This beam carries one track's three ground wheels; 800 a year. Datum: the floor, under the middle of the track and the middle wheel.

- Side plate, 4 mm mild steel: its outer face is 83 mm inboard, from 186 mm ahead to 325 mm behind; its lower edge is 126 mm up.
- Middle wheel: 130 mm diameter, axle 95 mm up.
- End wheels: 150 mm, axles 105 mm up and 310 mm before and behind, sliding 44 mm in and 12 mm out to tension the track.
- Rims are 24 mm wide. Wheel sets go in from below, span 79 mm inboard to 45.4 mm outboard, and take an M10 bolt at each end.
- The sprocket's stand needs a seat 147 mm up, outboard of the wheels.
- Track horns reach 50 mm above the floor and to 55 mm from the end axles.

One end wheel may carry the whole machine, 1,720 N. Mud must fall out.

A channel open below takes the wheels from underneath, sheds mud and holds each axle at both ends. It is laser-cut and folded from 4 mm S235, matching the side plate it is welded to.

It is 133 mm wide outside and 125 mm inside, so a 124.4 mm wheel set slips in and the bolts draw the walls onto it. The top lies at 147 mm for the stand. The wheels stand through 34 mm slots in it, 5 mm clear of each rim side. The walls end 73 mm up, above the horns.

Slots 11 mm wide let the axle bolts sit anywhere from 266 to 322 mm each way, the whole tensioning travel. They run on in to 242 mm, but there the rim would meet the end of its top slot. The walls run on past the top as round noses of 32 mm radius, leaving 23 mm of metal beyond each slot.

With 1,720 N on an end wheel at full reach, the beam bends by 217 N m where its top slot begins: about 20 MPa.

CAD program (FreeCAD, mm):

```python
"""Track beam. A channel, open below, alike at both ends; the origin lies on the floor under the track's middle."""

import FreeCAD as App
import Part
from FreeCAD import Vector

CLEAR = {3: 3.4, 4: 4.5, 5: 5.5, 6: 6.6, 8: 9, 10: 11}  # clearance holes
PLATE, PLATE_R = 4, 4  # beams and side plates
TRACK_X = 371
CARCASS = 18
LUG_H = 12
IDLER_D = 150
ROLLER_D = 130
AXLE_Z = CARCASS + LUG_H + IDLER_D / 2
ROLLER_Z = CARCASS + LUG_H + ROLLER_D / 2
BEAM_IN, BEAM_OUT, BEAM_TOP, BEAM_L = 288, 421, 147, 624
NOSE_R, NOSE_Y = 32, 319
WHEEL_SLOT_W, ROLLER_SLOT_L, IDLER_SLOT_Y = 34, 134, 196
AXLE_SLOT_Y = (242, 322)  # the slot's ends; an idler goes 44 in to free the track, and 12 out to tighten it


def bar(x0, x1, top, radius):
    """A bar along y from the beam's bottom up to top, its two long upper edges rounded."""
    box = Part.makeBox(x1 - x0, BEAM_L, top - bottom, Vector(x0, -BEAM_L / 2, bottom))
    edges = [e for e in box.Edges
             if abs(e.CenterOfMass.z - top) < 1e-6 and abs(e.CenterOfMass.y) < 1e-6]
    return box.makeFillet(radius, edges)


def slot(middle, length, width, way):
    """A slot along y, length between its end centres, extruded by the vector way."""
    end = Vector(0, length / 2, 0)
    tip = Vector(0, (length + width) / 2, 0)
    side = way.cross(Vector(0, 1, 0)).normalize() * (width / 2)
    a, b = middle - end - side, middle + end - side
    c, d = middle + end + side, middle - end + side
    wire = Part.Wire([
        Part.LineSegment(a, b).toShape(),
        Part.Arc(b, middle + tip, c).toShape(),
        Part.LineSegment(c, d).toShape(),
        Part.Arc(d, middle - tip, a).toShape(),
    ])
    return Part.Face(wire).extrude(way)


inner, outer = BEAM_IN - TRACK_X, BEAM_OUT - TRACK_X
bottom = AXLE_Z - NOSE_R

beam = bar(inner, outer, BEAM_TOP, PLATE_R + PLATE).cut(
    bar(inner + PLATE, outer - PLATE, BEAM_TOP - PLATE, PLATE_R))
sides = [slot(Vector(x, 0, AXLE_Z), 2 * NOSE_Y, 2 * NOSE_R, Vector(PLATE, 0, 0))
         for x in (inner, outer - PLATE)]
beam = beam.multiFuse(sides).removeSplitter()

across = Vector(outer - inner, 0, 0)
cuts = [slot(Vector(inner, s * sum(AXLE_SLOT_Y) / 2, AXLE_Z),
             AXLE_SLOT_Y[1] - AXLE_SLOT_Y[0], CLEAR[10], across) for s in (1, -1)]
cuts.append(Part.makeCylinder(CLEAR[10] / 2, outer - inner, Vector(inner, 0, ROLLER_Z), Vector(1, 0, 0)))

down = Vector(0, 0, -PLATE)
cuts.append(slot(Vector(0, 0, BEAM_TOP), ROLLER_SLOT_L - WHEEL_SLOT_W, WHEEL_SLOT_W, down))
for y in (BEAM_L / 2, -BEAM_L / 2):
    cuts.append(slot(Vector(0, y, BEAM_TOP), BEAM_L - 2 * IDLER_SLOT_Y - WHEEL_SLOT_W, WHEEL_SLOT_W, down))

result = beam.cut(cuts).removeSplitter()
Part.show(result)
```
